A cross shaft drives both discs of a combat robot, and it is split so that an endless belt can pass between its halves. This is the right half. Distances are from the robot's middle. The other half's end is 46 mm to the left, and the belt needs 8 mm between the ends. A clamp coupling, bore 25, spans 4.5 to 79.5 mm left. A belt pulley, bore 25, sits 6 to 52.5 mm right. A 6204 bearing, bore 20, lies at 157.5 to 171.5 mm right, then a 0.5 mm shim and a bevel pinion, bore 20, up to 203.5 mm. Coupling, pulley and pinion have keyways to DIN 6885. The shaft turns at 2,270 rpm. A hit puts up to 100 N m through the pinion and 2.1 kN on the belt. Quantity: one.

Two bores of 25 mm and two of 20 mm give the shaft its two diameters. It is made from 25 mm bright 42CrMo4 bar, so the long part needs no turning. Only the last 45.5 mm is turned to 20 mm and ground for the bearing. The step at 157.5 mm is the bearing's shoulder.

The shaft starts 38 mm left of the middle, which leaves the 8 mm gap, and ends at 203 mm. That is 0.5 mm short of the pinion's face, so a washer and an M8 screw in the tapped end clamp pinion, shim and bearing against the shoulder.

All three closed keyways lie in one line: 28 mm long for the coupling, 40 for the pulley and 25 for the pinion. At the pinion, 100 N m on a 20 mm shaft makes 64 MPa of shear before the keyway's effect. The belt's pull bends the 25 mm part to about 108 MPa, taking the left half's bearing as far from the middle as this one. The pinion overhangs its bearing, and there the hit bends the shaft harder: the teeth take about 3.9 kN at a mean radius of 26 mm, 35 mm beyond the bearing's middle, which makes about 170 MPa in the 20 mm part, or 205 MPa together with the shear. Hardened and tempered, the steel yields at about 750 MPa and carries all of this.

The model, in FreeCAD:

```python
"""Right cross shaft."""

import FreeCAD as App
import Part
from FreeCAD import Vector

SIDES = (-1, 1)  # right, left
PITCH = {3: 0.5, 4: 0.7, 5: 0.8, 6: 1, 8: 1.25, 10: 1.5, 12: 1.75}  # ISO metric coarse
LEAD_IN = 0.5
TIGHT = 0.012
SHAFT_BEARING = (20, 47, 14)  # 6204, sealed on both sides
SHAFT_D = 25
KEYS = {12: (4, 4, 2.5), 15: (5, 5, 3), 15.875: (4.76, 4.76, 2.76), 20: (6, 6, 3.5), 25: (8, 7, 4), 35: (10, 8, 5)}  # DIN 6885 and 3/16 inch: width, height, depth in the shaft
DISC_Y = 238
BELT_Y = -35
PULLEY_FACE = 35
PULLEY_FLANGE = 1.5
PULLEY_HUB_L = 10
COUPLING_Y = 42
BELT_GAP = 8
PINION_BACK = 66
PINION_TOE = 34.5
SHAFT_TAP = 20  # depth of the thread in the shaft's end
SHIM = 0.5  # DIN 988, chosen at assembly to set the backlash of the bevel gears
WALL_Y = DISC_Y - PINION_BACK - SHIM - SHAFT_BEARING[2]  # inner end of the bearing, where the shaft has its shoulder
AHEAD = Vector(1, 0, 0)
PULLEY_Y = BELT_Y + PULLEY_FACE / 2 + PULLEY_FLANGE + PULLEY_HUB_L  # left end of the pulley's hub


def tapped(point, way, d, depth):
    """Blind tapped hole, drilled three pitches deeper than its thread."""
    thread = Part.makeCylinder(d / 2, depth, point, way)
    drill = Part.makeCylinder((d - PITCH[d]) / 2, depth + 3 * PITCH[d], point, way)
    return thread.fuse(drill)


def step(d, z0, z1):
    return Part.makeCylinder(d / 2, abs(z1 - z0), Vector(0, 0, min(z0, z1)))


def rims(part, *where):
    """The circular edges at these (diameter, z)."""
    return [e for e in part.Edges if isinstance(e.Curve, Part.Circle) for d, z in where if abs(2 * e.Curve.Radius - d) < 0.01 and (e.Curve.Center - Vector(0, 0, z)).Length < 0.01]


def keyseat(d, z, length):
    """A closed keyway on the +x side of a shaft along z."""
    width, _, depth = KEYS[d]
    x, r = d / 2 - depth, width / 2
    low, high = z - length / 2, z + length / 2
    a, b = Vector(x, -r, low + r), Vector(x, r, low + r)
    c, e = Vector(x, r, high - r), Vector(x, -r, high - r)
    seat = Part.Wire([
        Part.Arc(a, Vector(x, 0, low), b).toShape(),
        Part.LineSegment(b, c).toShape(),
        Part.Arc(c, Vector(x, 0, high), e).toShape(),
        Part.LineSegment(e, a).toShape(),
    ])
    return Part.Face(seat).extrude(AHEAD * (2 * depth))


PULLEY_KEY = (SHAFT_D, PULLEY_Y - 24, 40)
COUPLING_KEYS = [(SHAFT_D, COUPLING_Y + s * 20.5, 28) for s in SIDES]
PINION_KEYS = [(SHAFT_BEARING[0], s * (DISC_Y - 50), 25) for s in SIDES]
CROSS_SHAFT_END = DISC_Y - PINION_TOE - 0.5  # it falls short, so that the washer clamps the pinion
CROSS_SHAFT_KEYS = {-1: (PULLEY_KEY, COUPLING_KEYS[0], PINION_KEYS[0]), 1: (COUPLING_KEYS[1], PINION_KEYS[1])}
s = -1

journal, start, end = SHAFT_BEARING[0] + TIGHT, COUPLING_Y + s * BELT_GAP / 2, s * CROSS_SHAFT_END
shaft = step(journal, s * WALL_Y, end).fuse(step(SHAFT_D, start, s * WALL_Y)).removeSplitter()
shaft = shaft.makeChamfer(LEAD_IN, rims(shaft, (journal, end), (SHAFT_D, s * WALL_Y), (SHAFT_D, start)))
shaft = shaft.cut(tapped(Vector(0, 0, end), Vector(0, 0, -s), 8, SHAFT_TAP))
for key in CROSS_SHAFT_KEYS[s]:
    shaft = shaft.cut(keyseat(*key))

result = shaft
Part.show(result)
```
